- Steadies the front end of the lead screw that moves an engraver's table.
- Bearing to hold: type 688, 8 x 16 x 5 mm, on the crests of the 8 mm screw's thread.
- Stands on the flat top of a 20 mm wide cross member with a slot along its middle for M5 slot nuts. The screw crosses the member at right angles, 20 mm above it, and ends 1 mm past the slot's centre line.
- Rod supports stand on the same member, 39 mm to each side of the screw.
- The motor's end takes all the thrust. Here there are only a few newtons across the screw, which may stand 0.3 mm off line, at up to 240 rpm.
- The screw is already in place when the bearing slides onto its front end. The bearing must then stay put.
- Dusty room air; 3,000 needed each year.

With only a few newtons to carry, the block needs accuracy more than strength. It is moulded in ABS, sole down, and only the bearing's seat is bored afterwards. The seat is 15.92 mm, which grips the 16 mm ring with 0.08 of interference, finer than a moulded hole can be relied on to hold.

The bearing is pressed in from the back, up to its shoulder, before the block goes onto the screw. Any drag as it slides on then pushes the bearing against the shoulder, not out. The shoulder behind it is open to 14.2 mm and touches only the outer ring. Beyond it a 2.5 mm front wall with a 9 mm hole leaves the screw's end free.

The body is a 22.4 mm round on two legs. A 16 mm wide window between them removes plastic that would sink as it cools. The foot is 44 x 14 mm, inside the room between the rod supports. Its two M5 screws stand 32 mm apart in the member's slot, with heads sunk to leave 3 mm of plastic. Their 5.5 mm holes give only 0.25 mm each way, but until the screws are tight their nuts slide along the slot, so the block settles sideways where the lead screw wants it. Its height is fixed: there the lead screw bends by the 0.3 mm, which over its 200 mm of free length takes about 1 N.

The model, in OpenSCAD:

```openscad
// Pillow block. About the lead screw, which runs along z, with z = 0 over the slot's centre line; the bearing goes in from -z, the back, and the foot lies toward -y.

$fn = 96;

M5_HOLE = 5.5;
LEAD_IN = 0.5;
PRESS = 0.08;  // interference of the bearing in its plastic seat
WALL = 2.5;
DRAFT = 1;
DEEP_DRAFT = 0.6;
TRUSS_R = 0.8;  // the core pins have no sharp corner
AXIS_H = 20;
FOOT_W = 14;
FOOT_T = 6;
FOOT_HOLES = 32;
PILLOW_W = 22.4;
PILLOW_BORE = 9;
PILLOW_WINDOW_W = 16;
PILLOW_SILL = 4.5;
PILLOW_FOOT_L = 44;
PILLOW_RECESS = 9;
PILLOW_SEAT = 3;
BEARING_D = 16;
BEARING_W = 5;
SIDES = [-1, 1];
eps = 0.01;

// How far a drafted wall of this height leans.
function lean(height, angle = DRAFT) = height * tan(angle);

// Points on an arc from angle a to angle b, both ends included.
function arc(centre, r, a, b, steps) =
    [for (i = [0:steps]) let (t = a + (b - a) * i / steps) centre + r * [cos(t), sin(t)]];

// A chamfer on the mouth of a hole that opens toward -z at z = 0.
module lead_in(d, size = LEAD_IN) {
    translate([0, 0, -eps])
        cylinder(r1 = d / 2 + size + eps, r2 = d / 2 - size, h = 2 * size + eps);
}

// A cored hole, d across at its floor, that opens toward -z at z = 0.
module taper(d, depth, angle = DRAFT) {
    cylinder(r1 = d / 2 + lean(depth, angle), r2 = d / 2, h = depth);
}

// The pillow block's outside, with draft away from its sole.
module pillow_blank() {
    side = [
        [PILLOW_FOOT_L / 2, -AXIS_H],
        [PILLOW_FOOT_L / 2 - lean(FOOT_T), FOOT_T - AXIS_H],
        [PILLOW_W / 2 + lean(AXIS_H - FOOT_T, DEEP_DRAFT), FOOT_T - AXIS_H],
        [PILLOW_W / 2, 0]
    ];
    linear_extrude(FOOT_W, center = true) {
        polygon(concat(side, [for (i = [3:-1:0]) [-side[i][0], side[i][1]]]));
        circle(d = PILLOW_W);
    }
}

// The window's rounded outline below the bearing ring, drawn in by inset.
function window_outline(inset) =
    let (
        r = TRUSS_R - inset,
        x = PILLOW_WINDOW_W / 2 - TRUSS_R,
        low = PILLOW_SILL - AXIS_H + TRUSS_R,
        high = -sqrt(pow(PILLOW_W / 2 + TRUSS_R, 2) - x * x),
        a = atan2(high, x),
        right = concat(
            arc([x, low], r, -90, 0, 12),
            arc([x, high], r, 0, 180 + a, 16)
        ),
        ring = arc([0, 0], PILLOW_W / 2 + inset, a, -180 - a, 32)
    )
    concat(
        right,
        [for (i = [1:len(ring) - 2]) ring[i]],
        [for (i = [len(right) - 1:-1:0]) [-right[i][0], right[i][1]]]
    );

// The room of the window's core, which reaches in from +z and narrows with its draft.
module window() {
    back = window_outline(lean(FOOT_W + eps, DEEP_DRAFT));
    front = window_outline(lean(-eps, DEEP_DRAFT));
    n = len(back);
    polyhedron(
        points = concat(
            [for (p = back) [p[0], p[1], -FOOT_W / 2 - eps]],
            [for (p = front) [p[0], p[1], FOOT_W / 2 + eps]]
        ),
        faces = concat(
            [[for (i = [0:n - 1]) i]],
            [[for (i = [n - 1:-1:0]) n + i]],
            [for (i = [0:n - 1]) [i, n + i, n + (i + 1) % n]],
            [for (i = [0:n - 1]) [i, n + (i + 1) % n, (i + 1) % n]]
        )
    );
}

module foot_hole() {
    translate([0, -AXIS_H, 0])
        rotate([-90, 0, 0]) {
            translate([0, 0, -eps])
                cylinder(d = M5_HOLE, h = FOOT_T + 2 * eps);
            translate([0, 0, PILLOW_SEAT])
                cylinder(d = PILLOW_RECESS, h = FOOT_T - PILLOW_SEAT + eps);
        }
}

difference() {
    pillow_blank();
    window();
    cylinder(d = PILLOW_BORE, h = FOOT_W + 2 * eps, center = true);
    translate([0, 0, -FOOT_W / 2]) {
        translate([0, 0, -eps])
            cylinder(d = BEARING_D - PRESS, h = BEARING_W + eps);
        lead_in(BEARING_D - PRESS);
        taper(BEARING_D - 2, FOOT_W - WALL);  // the shoulder touches the outer ring only
    }
    for (s = SIDES)
        translate([s * FOOT_HOLES / 2, 0, 0])
            foot_hole();
}
```
